A gas valve beside a pipe is opened and shut by hand, a quarter turn between two fixed stops. Design the arm that turns its stem. Datum: stem axis, and the stem's shoulder as height 0, outward positive.

- Stem above the shoulder: M10 with two flats 6 mm apart, 14 mm long. With the valve open, the flats lie across the pipe. A 16 mm spring washer and a nut clamp the arm.
- Stops on the valve body: heights -14 to -8.5, between 12 and 17 mm from the axis, on the side away from the arm, each face 8 mm off the centre plane. The boss between them is 20 mm across and ends at height -8.
- A packing nut, 20 mm over its corners, ends at height -1.
- Open, the arm lies along the pipe, over a nut whose corners come up to height -21.7. A gloved hand needs about 30 mm under the arm there.
- Torque 8 N m, with no more than 75 N at the arm's end.
- Outdoors; 3,000 a year.

At 8 N m and 75 N the arm must be at least 107 mm long; at 116 mm the force is 69 N. One piece of 3 mm 304 sheet does both jobs, as arm and as stop. It is laser cut and bent three times, with an inside radius of one thickness.

The short end turns down into a tab 16 mm wide, 14 to 17 mm from the axis. It reaches height -14 and meets either stop with its edge.

Two 45 degree bends raise the arm by 13 mm. That leaves about 35 mm between bare steel and the nut below; a straight arm would leave 22 mm, too little for a glove.

The eye has flats with 0.2 mm of play. Beside it 7.8 mm of the 18 mm width remains, with a section modulus of 132 mm³: 8,000 / 132 = 61 MPa, far below yield.

CAD program (OpenSCAD, mm):

```openscad
// Lever. Lies along x from the stem's axis, with the underside of its eye on z = 0.

$fn = 96;
eps = 0.01;

STEM_M = 10;
STOP_X = 25;
STEM_AF = 6;
LEVER_X = 39;
LEVER_T = 3;
LEVER_W = 18;
LEVER_L = 116;
CRANK_Z = 17;
CRANK_H = 13;
CRANK_ANGLE = 45;
TAB_Z = -14;
TAB_W = 16;

half = LEVER_T / 2;
crank_end = CRANK_Z + CRANK_H / tan(CRANK_ANGLE);
bend_r = LEVER_T + half;    // on the centre line of the strip

function reverse(v) = [for (i = [len(v) - 1 : -1 : 0]) v[i]];

function arc(centre, r, from, to, steps = 24) =
    [for (i = [0 : steps])
        let (a = from + (to - from) * i / steps)
        centre + r * [cos(a), sin(a)]];

// One face of the bent strip, s above its centre line
function strip_side(s) =
    let (run = bend_r * tan(CRANK_ANGLE / 2))
    concat(
        [[TAB_Z - half - s, STOP_X - LEVER_X]],
        arc([TAB_Z - half + bend_r, half - bend_r], bend_r + s, 180, 90),
        arc([CRANK_Z - run, half + bend_r], bend_r - s, 270, 270 + CRANK_ANGLE),
        arc([crank_end + run, CRANK_H + half - bend_r], bend_r + s, 90 + CRANK_ANGLE, 90),
        [[LEVER_L + eps, CRANK_H + half + s]]
    );

module lever_outline(heel, tip) {
    half = LEVER_W / 2;
    side = [[heel, TAB_W / 2], [TAB_Z + LEVER_T, TAB_W / 2], [TAB_Z / 2, half], [tip - half, half]];
    difference() {
        offset(r = 6) offset(delta = -6) union() {
            polygon(concat([for (p = side) [p.x, -p.y]], reverse(side)));
            translate([tip - half, 0]) circle(half);
        }
        intersection() {
            circle(STEM_M / 2 + 0.1);
            square([STEM_AF + 0.2, LEVER_W], center = true);
        }
    }
}

module lever() {
    intersection() {
        rotate([90, 0, 0])
            linear_extrude(2 * LEVER_W, center = true)
                polygon(concat(strip_side(half), reverse(strip_side(-half))));
        linear_extrude(2 * LEVER_X, center = true)
            lever_outline(2 * TAB_Z, LEVER_L);
    }
}

lever();
```
